Datum: top centre of the stamp's crossbar; y rear, z up; mm.

- The palm pushes here, with up to 100 N, and pulls sideways at times.
- Crossbar: steel-covered, y ±9.7. A hump along its middle, y ±6.2 with 48° sides, is crowned at R90; the bar beside it lies 2.7 lower, crowned at R300. Gate vestiges stand on its front at x 7.4 and on its rear at x 0, below z -3.2, and need about 0.6 of room.
- Holes in the steel at x ±6, y 2.4, with solid plastic below for 2.2 screws, down to z -6.5.
- Lock button, fitted from the front: 14.8 wide, z -6.3 to -1.5, front at y -15; moves 1.4 inward, and its front rises 0.8 with that. The gate on its underside needs 0.6.
- A separate cover will close the front and hide the fastening. It also closes the top back to y 5.5, and is cut flat there in line with the handle. It brings a clip 6 wide, hooking down at y -3.5, z 7, and two tabs at x ±6, reaching y 8 at z 36.5 to 38.5.
- The stamp should also stand upside down.
- Top at most z 59.
- 100,000 a year.

A solid grip this size would sink and cool slowly, so the handle is a hollow ABS shell, 1.9 mm thick in the grip, open to the front and over the fore part of its top. The screwdriver reaches in from above, and the cover closes the opening. The neck and skirt are mostly 2 to 3 mm thick, and lumps of 3.3 to 3.7 mm remain at the pillars, above the button's window and behind the tabs' pocket. Sink can show outside them, so core or thin them to about 2.5 mm before the mould is made.

Below, a saddle matches the crossbar's hump and crown, so the push spreads over the steel. The skirt reaches down in front of and behind the bar and takes pulls to the front and rear. Along the bar the saddle is open, and the two screws hold the handle.

The screws stand on a deck inside. Under each, a pillar runs from the deck to the steel and joins the side wall of the neck, so tightening doesn't bend the deck. A slot in the deck takes the cover's clip, and a pocket under the crown its tabs.

The button's window has 0.35 mm at the sides and 1.05 mm above. The pressed button rises by nearly 0.8 mm and the draft takes a little, which leaves just over 0.2 mm to run in. With 0.85 mm above, only about 0.05 mm would be left, and the button might rub. The model below still has the thick lumps. The grip swells to 28.6 mm wide for the palm, and its crown is cut flat at about z 40.6, to stand on. The handle has only the rear of this flat, from y 5.5; the cover carries it forward past the stamp's middle, so the stamp stands only with the cover on. The saddle needs one slide from below.

CAD program (FreeCAD, mm):

```python
"""Handle. The brief's datum is at z 120.5 here; the band is the crossbar's steel."""

from math import cos, radians, sin, sqrt, tan
import FreeCAD as App
import Part
from FreeCAD import Vector

DRAFT = 0.6
LEAN = tan(radians(DRAFT))
PLAY = 0.2  # running clearance
SEAM = 0.1  # between pieces that stand still
GATE_ROOM = 0.6  # kept free over the vestige of a gate
SCREW_D = 2.2
BOSS_W = 4.4
BAND_X = 33.5
BAND_Y = 9.7
BAND_Z = 117.8
CROWN_R = 300
HUMP_Z, HUMP_R, HUMP_Y, HUMP_SLOPE = 120.5, 90, 6.2, 48
LEG_Z = 44.7
BAR_Z = 110.7
HANDLE_SCREW_AT = (6, 2.4)
BUTTON_X = 7.4
BUTTON_Z0 = 114.2
BUTTON_Z1 = 119
STEM_Z = 115.3
GRIP_X, GRIP_Z, GRIP_R, HANDLE_T, SIDE_DRAFT = 14.3, 153, 85, 1.9, 1
NECK_ROWS = [(111, 10.1, 12, 2), (116, 10.6, 12.6, 2.5), (120.5, 10.7, 12.6, 3), (125, 10.4, 11.8, 4)]  # z, half width, rear, corner
GRIP_ROWS = [(129.5, 11.8), (135, 13.6), (141, 14.9), (147, 15.3), (152, 14.8), (156, 13.6), (159.5, 11.4), (163, 7.6)]  # z, rear
SKIRT_Z, DECK_Z, HANDLE_REAR, FACE_SAG = 112.4, 127.6, 18, 2.4
HANDLE_FACE = [(-14.1, SKIRT_Z, 0), (-15.6, 121.9, 1), (-12.2, 123.9, 0.5), (-14, DECK_Z - 0.7, 0)]  # y, z, share of the sag by which z drops
COVER_SEAM = [(-12.8, DECK_Z), (-13.4, 141), (-12.3, 153.5)]
TOP_Z = 161.1  # a flat on the crown, on which the stamp stands upside down
COVER_R = 5
COVER_TILT = 2
COVER_L = 46
BEZEL_W = 2.5
BEZEL_H = 2.6
COVER_CROWN = 0.7
CLIP_X, CLIP_Y, TAB_X, TAB_Y, TAB_Z0, TAB_Z1 = 3, -3.5, 6, 8, 157, 159


def both(points):
    """A closed outline from its right half."""
    return points + [(-u, v) for u, v in reversed(points) if u]


def line(a, b):
    return Part.LineSegment(a, b).toShape()


def arc(a, b, c):
    return Part.Arc(a, b, c).toShape()


def outline(points, radii=None, inset=0):
    """A polygon with corners rounded as {index: radius}; inset draws a convex one in on all sides."""
    corners = []
    for i, point in enumerate(points):
        p = Vector(*point)
        back = (Vector(*points[i - 1]) - p).normalize()
        ahead = (Vector(*points[(i + 1) % len(points)]) - p).normalize()
        half = back.getAngle(ahead) / 2
        inward = (back + ahead).normalize()
        r = (radii or {}).get(i, 0)
        if r:
            centre = p + inward * (r / sin(half))
            start, end = (centre + (p + way * (r / tan(half)) - centre) * ((r - inset) / r) for way in (back, ahead))
            corners.append([start, centre - inward * (r - inset), end])
        else:
            corners.append([p + inward * (inset / sin(half))])
    edges = []
    for corner, following in zip(corners, corners[1:] + corners[:1]):
        if len(corner) == 3:
            edges.append(arc(*corner))
        edges.append(line(corner[-1], following[0]))
    return Part.Wire(edges)


def rect(u0, u1, v0, v1):
    return [(u0, v0), (u1, v0), (u1, v1), (u0, v1)]


def along(axis):
    return Vector(*(float(a == axis) for a in "xyz"))


def stand(wire, axis, at):
    """Set a wire, drawn in (y, z), (x, z) or (x, y), across that axis."""
    turn = {
        "x": App.Rotation(Vector(1, 1, 1), 120),
        "y": App.Rotation(Vector(1, 0, 0), 90),
        "z": App.Rotation(),
    }[axis]
    wire.Placement = App.Placement(along(axis) * at, turn)
    return wire


def prism(points, axis, start, end, taper=0, radii=None):
    """The outline, drawn in (y, z), (x, z) or (x, y), run along that axis; with taper it narrows toward the end."""
    first = stand(outline(points, radii), axis, start)
    if not taper:
        return Part.Face(first).extrude(along(axis) * (end - start))
    inset = abs(end - start) * tan(radians(taper))
    last = stand(outline(points, radii, inset), axis, end)
    return Part.makeLoft([first, last], True, True)


def smooth_loft(sections):
    return Part.makeLoft(sections, True, False, False, 8)


def mirrored(shape):
    return shape.mirror(Vector(0, 0, 0), Vector(1, 0, 0))


def bow(x, apex, radius):
    return apex - radius + sqrt(radius**2 - x**2)


def hump():
    """The swelling of the band under the handle."""
    run = 5 / tan(radians(HUMP_SLOPE))
    section = outline(both([(HUMP_Y + run, HUMP_Z - 5), (HUMP_Y, HUMP_Z)]), {1: 2.2, 2: 2.2})
    face = Part.Face(stand(section, "x", 0))
    axis = Vector(0, 0, HUMP_Z - HUMP_R), Vector(0, 1, 0)
    solid = face.revolve(*axis, 35)
    solid.rotate(*axis, -17.5)
    return solid


def band_form(y):
    """All that lies within the band's outside, under its crowned top."""
    side = bow(BAND_X, BAND_Z, CROWN_R)
    left, right = Vector(-BAND_X, -y, side), Vector(BAND_X, -y, side)
    legs = Part.makePolygon([left, Vector(-BAND_X, -y, LEG_Z), Vector(BAND_X, -y, LEG_Z), right])
    crown = arc(right, Vector(0, -y, BAND_Z), left)
    band = Part.Face(Part.Wire(legs.Edges + [crown])).extrude(Vector(0, 2 * y, 0))
    return band.fuse(hump())


def button_face(gap, rise, below, inset=0):
    """The button's window seen from the front."""
    x, z0, z1 = BUTTON_X + gap, BUTTON_Z0 - below, BUTTON_Z1 + gap + rise
    r = 0.5 + gap
    up = Vector(0.3, z1 - 0.3 - z0).normalize()
    out = Vector(up.y, -up.x)
    down = Vector(0, -1)
    top_r = (x**2 + 0.3**2) / (2 * 0.3)
    top_centre = Vector(0, z1 - top_r)
    # centres of the lower and the upper corner
    low = Vector(x - 0.3 - r * (1 - up.x) / up.y, z0 + r)
    arm = low - top_centre
    b = arm.dot(up)
    high = low + up * (sqrt(b**2 - arm.dot(arm) + (top_r - r) ** 2) - b)
    crest = (high - top_centre).normalize()
    r -= inset
    right = [
        low + down * r,
        low + (down + out).normalize() * r,
        low + out * r,
        high + out * r,
        high + (out + crest).normalize() * r,
        high + crest * r,
    ]
    left = [Vector(-p.x, p.y) for p in right]
    return Part.Wire([
        line(left[0], right[0]),
        arc(*right[:3]),
        line(right[2], right[3]),
        arc(*right[3:]),
        arc(right[5], Vector(0, z1 - inset), left[5]),
        arc(left[5], left[4], left[3]),
        line(left[3], left[2]),
        arc(left[2], left[1], left[0]),
    ])


def grip_half(z):
    return bow(z - GRIP_Z, GRIP_X, GRIP_R)


def handle_loft(wall=0):
    """The handle's sides and back, or with wall the room inside; it runs on past the front."""
    rows = NECK_ROWS + [(z, grip_half(z), rear, 5) for z, rear in GRIP_ROWS]
    sections = []
    for z, half, rear, r in rows:
        x0, x1 = (half - wall - (y - COVER_SEAM[0][0]) * tan(radians(SIDE_DRAFT)) for y in (-18, rear))
        section = outline(both([(x0, -18), (x1, rear - wall)]), dict.fromkeys((1, 2), max(r - wall, 1)))
        sections.append(stand(section, "z", z))
    return smooth_loft(sections)


def cover_seam():
    """Where cover and handle meet, in (y, z): up the front, round the corner and back over the top."""
    tilt = radians(COVER_TILT)
    front = arc(*(Vector(*p) for p in COVER_SEAM))
    at, way = Vector(*COVER_SEAM[-1]), front.tangentAt(front.LastParameter)
    centre = at + Vector(way.y, -way.x) * COVER_R
    start, end = Vector(-way.y, way.x), Vector(-sin(tilt), cos(tilt))
    bend = centre + end * COVER_R
    corner = arc(at, centre + (start + end).normalize() * COVER_R, bend)
    run = HANDLE_REAR - bend.x
    top = line(bend, bend + Vector(run, run * tan(tilt)))
    return [front, corner, top]


def behind_face():
    """All that lies behind the skirt, the neck and the cover's seam; skirt and neck are crowned."""
    sections = []
    for x, sag in ((-16, FACE_SAG), (0, 0), (16, FACE_SAG)):
        seam = cover_seam()
        chin, brow, neck, lip = (Vector(y + sag, z - k * sag) for y, z, k in HANDLE_FACE)
        back = Part.makePolygon([seam[-1].valueAt(seam[-1].LastParameter), Vector(HANDLE_REAR, SKIRT_Z), chin, brow])
        throat = Part.BSplineCurve()
        throat.interpolate([brow, neck, lip])
        ledge = line(lip, Vector(*COVER_SEAM[0]))
        section = Part.Wire(seam + back.Edges + [throat.toShape(), ledge])
        sections.append(stand(section, "x", x))
    return smooth_loft(sections)


def cover_section(s, gap):
    """The cover cut across its top, s along its seam: bezel, groove and crowned panel."""
    front, corner, top = cover_seam()
    way = top.tangentAt(top.FirstParameter)
    at = top.valueAt(top.FirstParameter) + way * (s - front.Length - corner.Length)
    half = grip_half(at.y) - (at.x - COVER_SEAM[0][0]) * tan(radians(SIDE_DRAFT)) - gap
    x = half - BEZEL_W
    points = [(half + 0.5, -0.5), (x, BEZEL_H), (x - 0.4, BEZEL_H - 0.3), (x - 0.8, BEZEL_H + 0.1)]
    u, v = points[-1]

    def place(a, b):
        return Vector(a, at.x - b * way.y, at.y + b * way.x)

    rim = Part.makePolygon([place(-a, b) for a, b in reversed(points)] + [place(a, b) for a, b in points])
    panel = arc(place(u, v), place(0, v + COVER_CROWN), place(-u, v))
    return Part.Wire(rim.Edges + [panel])


def cover_loft(start, end, count, gap):
    return smooth_loft([cover_section(start + (end - start) * i / (count - 1), gap) for i in range(count)])


def handle_saddle():
    """The saddle that sits on the band, the hollow neck with its two pillars, and the holes in its deck; all open downward."""
    x, y = HANDLE_SCREW_AT
    pillar = prism(rect(x - BOSS_W / 2, x + BOSS_W, y - BOSS_W / 2, y + BOSS_W / 2), "z", DECK_Z, BAR_Z, DRAFT, {0: 2, 3: 2})
    neck = prism(both([(8.4, -BAND_Y), (8.4, BAND_Y)]), "z", BAND_Z - 1, DECK_Z - HANDLE_T, SIDE_DRAFT, {0: 1, 1: 3, 2: 3, 3: 1})
    holes = [
        Part.makeCylinder((SCREW_D + PLAY) / 2, DECK_Z + 0.3 - BAND_Z, Vector(u, y, BAND_Z))
        for u in (x, -x)
    ]
    saddle = band_form(BAND_Y + 1).common(
        prism(rect(-13, 13, -BAND_Y - PLAY, BAND_Y + PLAY), "z", BAR_Z - 2, HUMP_Z + 1, DRAFT)
    )
    for u, way in ((BUTTON_X, -1), (0, 1)):  # grooves that pass over the gates on the crossbar's front and rear
        v0, v1 = sorted((way * BAND_Y, way * (BAND_Y + GATE_ROOM)))
        saddle = saddle.fuse(prism(rect(u - 1.5, u + 1.5, v0, v1), "z", BAR_Z - 2, STEM_Z + 2, DRAFT))
    saddle = saddle.fuse(neck.cut(pillar).cut(mirrored(pillar)))
    for hole in holes:
        saddle = saddle.fuse(hole)
    clip = prism(rect(-CLIP_X - PLAY, CLIP_X + PLAY, CLIP_Y - PLAY, CLIP_Y + 3.5), "z", DECK_Z - 3, DECK_Z + 0.3)
    return saddle.fuse(clip).removeSplitter()


def above_top():
    return prism(rect(-16, 16, TOP_Z - HANDLE_REAR * LEAN, 170), "y", -HANDLE_REAR, HANDLE_REAR, DRAFT)


def handle_rooms():
    """The hollow grip, the pocket for the cover's tabs and the button's window; all open toward the front."""
    y0, y1 = COVER_SEAM[0][0], HANDLE_REAR
    room = [(-y1, DECK_Z - (y1 + y0) * LEAN), (y1, DECK_Z + (y1 - y0) * LEAN), (y1, TAB_Z0 - 2), (TAB_Y, TAB_Z0 - 0.5), (TAB_Y - 3.4, TAB_Z0 - 0.2), (TAB_Y - 3.5, 160), (-y1, 160)]
    corner = prism(rect(TAB_X + 1.4, 16, TAB_Z0 - 3, TAB_Z1), "y", 0, y1, DRAFT)
    window = [  # the top clears the pressed button, which rises 0.8; the sill clears its gate
        stand(button_face(0.35, 0.7, GATE_ROOM, (y + 17) * LEAN), "y", y) for y in (-17, -8.5)
    ]
    return [
        handle_loft(HANDLE_T).common(prism(room, "x", -16, 16).fuse(corner).fuse(mirrored(corner))),
        prism(rect(-TAB_X - PLAY, TAB_X + PLAY, TAB_Z0 - 2, TAB_Z1 + PLAY), "y", TAB_Y - 4, TAB_Y + PLAY),
        Part.makeLoft(window, True, True),
    ]


handle = (
    behind_face()
    .fuse(cover_loft(COVER_L + SEAM, COVER_L + 9, 3, gap=PLAY))  # the bezel runs out in the handle's back
    .common(handle_loft())
)
for tool in handle_rooms() + [handle_saddle(), above_top()]:
    handle = handle.cut(tool)

result = handle.removeSplitter()
Part.show(result)
```
